- Joins a caster's fork to its swivel bearing and centres both.
- Datum: the floor of the race plate, z up.
- Below it: the race plate's floor, 12 thick, and the fork's crown, 23 thick, both bored 60.02. An M16 x 45 bolt with a 15 mm washer comes from below, is tightened to 140 N m and must clamp them tight.
- Above it: a taper roller bearing, 50 bore, whose inner ring ends at z = 63.75. It holds the fork up. A second such bolt and washer presses on that ring over a pack of shims, 1 mm on average, which sets the bearing's play.
- Side load at the bearing: 8.7 kN.
- Runs in grease. 240 a year.

The pin has to clamp downward and locate upward, so I put a collar between the two jobs. Below the collar, a pilot of 59.98 runs 34 mm down through race plate and crown. They are 35 thick together, so the lower bolt pulls the collar onto the race plate and never bottoms on the pin. The collar is 78 across and 10 high. The bolt's 44 kN press on its ring with about 27 MPa.

Above, 60 mm continues to z = 38 and then steps down to 50.02 for the bearing's inner ring. The step stays below the ring, because shims and not a shoulder must set the play. The top ends at 62.75, leaving 1 mm for the pack.

The side load bends the pin with 8.7 x 53 = 0.46 kN m, only some 22 MPa, so S355 bar will do. M16 threads 35 deep enter from both ends. Everything is turned; the bearing seat is cut with the pilot held in bored jaws.

The part in FreeCAD (millimetres):

```python
"""Kingpin."""

import math
import FreeCAD as App
import Part
from FreeCAD import Vector

TIGHT, SLIP = 0.02, 0.02  # m6 and g6 seats; N7 bores
END_THREAD = 35
CROWN_Z = 315
CROWN_FLOOR = 23
RACE_T = 24
RACE_RECESS = 12
KINGPIN_PILOT, KINGPIN_COLLAR = 60, (78, 10)
KINGPIN_SHIM = (24, 17, 1)  # DIN 988
THRUST_Z = CROWN_Z + CROWN_FLOOR + RACE_T - RACE_RECESS
HEAD_WALL = 5
TAPER_ROLLER_BEARING_BORE = 50  # bore
TAPER_ROLLER_BEARING_T = 21.75  # width in all, back to back
THRUST_BALL_BEARING_H = 37  # height
PITCH = {3: 0.5, 4: 0.7, 5: 0.8, 6: 1, 8: 1.25, 10: 1.5, 12: 1.75, 16: 2}  # ISO 261, coarse


def contour(steps):
    """(radius, z) along a turned surface given as (diameter, z) or (diameter, z, chamfer); a chamfer at either end breaks the edge to that end's face."""
    points = []
    for k, (d, z, *edge) in enumerate(steps):
        if not edge:
            points.append((d / 2, z))
            continue
        size = edge[0]  # at an end, + breaks an outside edge and - the mouth of a bore
        before = (steps[k - 1][0] / 2, steps[k - 1][1]) if k else (d / 2 - size, z)
        after = (steps[k + 1][0] / 2, steps[k + 1][1]) if k + 1 < len(steps) else (d / 2 - size, z)
        for r, h in (before, after):
            far = math.hypot(r - d / 2, h - z)
            points.append((d / 2 + (r - d / 2) * abs(size) / far, z + (h - z) * abs(size) / far))
    return points


def turned(outside):
    """A solid piece turned about z; its surface is listed with z rising."""
    points = contour(outside) + [(0, outside[-1][1]), (0, outside[0][1])]
    profile = [Vector(r, 0, z) for r, z in points]
    face = Part.Face(Part.makePolygon(profile + profile[:1]))
    return face.revolve(Vector(0, 0, 0), Vector(0, 0, 1), 360)


def tap_drill(d):
    return round(d - PITCH[d] + 0.01, 1)


def blind_hole(d, depth, core, core_depth):
    """A tapped or reamed hole down from z = 0, with the drilled hole and its point below."""
    return turned([(0.01, -core_depth - 0.3 * core), (core, -core_depth), (core, -depth), (d, -depth), (d, 0)])


def tapped(d, depth):
    return blind_hole(d, depth, tap_drill(d), depth + 3 * PITCH[d])


TAPER_AT = THRUST_BALL_BEARING_H + HEAD_WALL  # from the race plate's floor to the back of the taper bearing's cup
KINGPIN_TOP = TAPER_AT + TAPER_ROLLER_BEARING_T - KINGPIN_SHIM[2]
KINGPIN_FOOT = CROWN_Z + 1 - THRUST_Z  # short of the crown's underside, so that the lower bolt clamps crown and race plate under the collar
KINGPIN = [  # z = 0 under the collar; the upper bolt draws its end washer down on a pack of shims, which sets the play to 0.05
    (KINGPIN_PILOT - SLIP, KINGPIN_FOOT, 1), (KINGPIN_PILOT - SLIP, 0), (KINGPIN_COLLAR[0], 0, 0.5), (*KINGPIN_COLLAR, 1), (KINGPIN_PILOT, KINGPIN_COLLAR[1]), (KINGPIN_PILOT, TAPER_AT - 4, 1),
    (TAPER_ROLLER_BEARING_BORE + TIGHT, TAPER_AT - 4), (TAPER_ROLLER_BEARING_BORE + TIGHT, KINGPIN_TOP, 1)]
steps = KINGPIN

pin = turned(steps)
hole = tapped(16, END_THREAD)
upper = hole.translated(Vector(0, 0, steps[-1][1]))
lower = hole.rotated(Vector(0, 0, 0), Vector(1, 0, 0), 180).translated(Vector(0, 0, steps[0][1]))
pin = pin.cut(upper).cut(lower)

result = pin
Part.show(result)
```
